- Closes the top of the box that feeds filtered air to the ceiling jets of an air shower.
- Datum: the middle of the box, on top of its rim. The box is 790 mm across (x) and 980 mm long (y), with a rim 30 mm wide.
- Posts tapped M5 stand 6.5 mm above the rim: eight at x ±380, y ±137 and ±410; six at x 0 and ±320, y ±475.
- A foam seal, 10 × 10 mm, lies just inside the posts and is to be squeezed to 6.5 mm.
- Air inside: 400 Pa, clean; nothing may flake into it.
- A lamp cable leaves at the middle through an M20 gland. Other cables cross on top at y ±455.
- Two hat-section stiffeners, 700 × 60 mm, lie across the top at y ±165.
- Room: 800 mm between the cabinets, 980 mm between the door tracks, 45 mm above the rim.
- Yearly need: 200.

This is a large, thin cover that must hold its seal against air from below. Over the seal's outline, 400 Pa × 0.74 × 0.93 m² lifts it with about 275 N. The squeezed foam pushes harder: taking 30 kPa for soft closed-cell foam squeezed by a third, 3.3 m of it, 10 mm wide, gives about 1000 N. Fourteen screws share both, some 90 N each, which is little for M5, so their spacing is there for the seal and not for strength.

I laser cut it from 1.2 mm 304 stainless, which needs no coating on the clean side, and fold a rim down all round. The rim is 7.2 mm deep over the sheet and stiffens the edge between screws that stand up to 320 mm apart. It ends 0.5 mm above the box, so the lid lands on the posts and they alone set the squeeze of the foam. The seal runs inside the 5.5 mm screw holes, which therefore need no sealing.

At 788 × 978 mm the lid has 6 mm free at each cabinet and 1 mm at each track. A 20.2 mm hole in the middle takes the gland.

The part in OpenSCAD (millimetres):

```openscad
// Roof box lid. z = 0 is the underside of its sheet, where it lands on the posts: 6.5 above the brief's datum.

$fn = 96;

DOORWAY_W = 800;
SKIN = 1.2;
INNER_X = DOORWAY_W / 2;
CORNER_GAP = 0.2;  // between the walls of a folded pan
CABINET_L = 980;
END_Y = -CABINET_L / 2;
ROOF_BOX_W = 790;
ROOF_BOX_LIP = 30;
LID_RIM = 7.2;
GLAND_D = 20;
CLEAR_5 = 5.5;  // clearance hole for a 5 mm screw
LID_SCREW_INSET = 80;
BOTH = [1, -1];
eps = 0.01;

function and_turned(spots) = concat(spots, [for (s = spots) -s]);

// Places evenly spaced round a rectangle.
function border(w, h, across, high) =
    [for (i = [0 : across - 1], j = [0 : high - 1])
        if (i == 0 || i == across - 1 || j == 0 || j == high - 1)
            [w * (i / (across - 1) - 0.5), h * (j / (high - 1) - 0.5)]];

LIP_SCREWS = border(ROOF_BOX_W - ROOF_BOX_LIP, CABINET_L - 2 * LID_SCREW_INSET, 2, 4);
LEDGE_SCREWS = [for (k = [-1, 0, 1]) [k * (INNER_X - LID_SCREW_INSET), END_Y + ROOF_BOX_LIP / 2]];
LID_SCREWS = concat(LIP_SCREWS, and_turned(LEDGE_SCREWS));

// A rectangle standing on y = 0 with its two lower corners rounded.
module trough(w, h, r) {
    hull() {
        for (s = BOTH)
            translate([s * (w / 2 - r), r]) circle(r);
        translate([-w / 2, r]) square([w, h - r]);
    }
}

// The section of a folded channel; r is the inside radius.
module channel(t, w, h, r) {
    difference() {
        trough(w, h, r + t);
        translate([0, t]) trough(w - 2 * t, h - t + eps, r);
    }
}

// Cuts through the sheet at spots.
module holes(spots, d, depth = 8) {
    for (s = spots)
        translate([s[0], s[1], SKIN - depth])
            cylinder(d = d, h = depth + 2);
}

// A floor with two opposite walls, which run on above the corner reliefs.
module folded_pair(across, along, h, t, r) {
    relief = r + 1.5 * t;
    linear_extrude(along - 2 * relief, center = true)
        channel(t, across, h, r);
    linear_extrude(along - 2 * (t + CORNER_GAP), center = true)
        for (s = BOTH)
            translate([s * (across - t) / 2, (h + relief) / 2])
                square([t, h - relief], center = true);
}

// Sheet on z = 0 with four walls folded up, and a relief in each corner.
module pan(w, l, h, t) {
    rotate([90, 0, 0]) folded_pair(w, l, h, t, t);
    rotate([90, 0, 90]) folded_pair(l, w, h, t, t);
}

module lid() {
    difference() {
        translate([0, 0, SKIN])
            mirror([0, 0, 1])
                pan(ROOF_BOX_W - 2, CABINET_L - 2, LID_RIM, SKIN);
        holes(LID_SCREWS, CLEAR_5);
        holes([[0, 0]], GLAND_D + 0.2);
    }
}

lid();
```
